- Two of these lie one on the other in the swivel of a dog-leash clip, so 400,000 are needed a year.
- They let a leash eye turn under load, and keep a collar's ends from scraping the eye.
- Datum: the pin's axis, at the eye's flat seat. The pin is 4.9 mm in diameter.
- Below: anodised aluminium seat with a 5.1 mm hole, about 8.4 mm from front to back.
- Above: a C-shaped steel collar, 8 mm outside and 3 mm inside, with its underside at 1.6 mm.
- Axial load 1 kN in use, with slow turning.
- Water, grit and salt get in.

Two equal washers share the 1.6 mm, so each is 0.8 mm thick. Stainless 304 strip stands the salt, and one press stroke can pierce and blank the piece.

The outside is 8 mm, the same as the collar, and stays on the seat. The bore is 5 mm, only 0.1 mm over the pin, and is left square-edged so that the washer backs the collar close to the pin. That leaves a rim of 1.5 mm, 1.9 times the thickness, which is wide enough to blank cleanly.

The outer edges are rounded to 0.2 mm, so they don't cut into the anodised seat. The flat that remains against the eye is about 25 mm², or 40 MPa at 1 kN.

CAD program (CadQuery, mm):

```python
"""Thrust washer."""

import cadquery as cq

WASHER_D = 8
WASHER_T = 0.8
WASHER_BORE = 5  # square-edged, to back the collar right up to the pin

result = (
    cq.Workplane("XY")
    .circle(WASHER_D / 2)
    .extrude(WASHER_T)
    .faces("<Z or >Z")
    .edges()
    .fillet(WASHER_T / 4)
    .faces(">Z")
    .workplane(origin=(0, 0, 0))
    .hole(WASHER_BORE)
)
```
